Please design the cross piece that joins the two long beams of a cargo deck.

The beams are 25 mm high square tubes. Their facing sides are 315 mm apart, and the tie sits between them at five places along the deck. A 2 mm deck plate lies on beams and ties alike, so the tops must be level. Take the middle between the beams as datum.

At worst the whole payload, 1,000 N, stands on the middle of one tie. Three leads run lengthwise under the deck, in the middle and 120 mm to each side. They hang in push-in clips made for a 6.5 mm hole in thin sheet.

The deck's underside gets splashed, and the frame is powder coated when it is finished. Yearly need: 1,000.

Level tops and welding to 25 mm beams settle the height: the same 25 x 25 x 1.5 mm S235 tube, sawn square to 315 mm. There is nothing to cope or bend, which suits a piece needed 1,000 times a year.

Three 6.5 mm holes go through the lower wall only, at the middle and 120 mm to each side. They take the lead clips. They also let hot air out while the ends are welded shut, and let water out later. The upper wall stays whole under the deck plate.

The middle hole lies where bending is greatest. 1,000 N on a 315 mm span gives 79 N m. With the hole, the section keeps about 800 mm³ on its lower side, so the stress is about 100 MPa, under half the yield of S235.

The part in OpenSCAD (millimetres):

```openscad
// Deck tie.

$fn = 96;

TUBE = 25; // square frame tube
TUBE_T = 1.5;
TUBE_R = 3;
SENSOR_Y = 120;
POST_Y = 170;
CLIP_HOLE = 6.5;
TIE_L = 2 * POST_Y - TUBE;
CLIP_Y = [-SENSOR_Y, 0, SENSOR_Y];

module rounded_rectangle(length, width, radius) {
    offset(r = radius)
        square([length - 2 * radius, width - 2 * radius], center = true);
}

module band(length, width, radius, wall) {
    difference() {
        rounded_rectangle(length, width, radius);
        rounded_rectangle(length - 2 * wall, width - 2 * wall, radius - wall);
    }
}

difference() {
    rotate([90, 0, 90])
        linear_extrude(height = TIE_L, center = true)
            band(TUBE, TUBE, TUBE_R, TUBE_T);
    for (x = CLIP_Y)
        translate([x, 0, -TUBE])
            cylinder(h = TUBE, d = CLIP_HOLE);
}
```
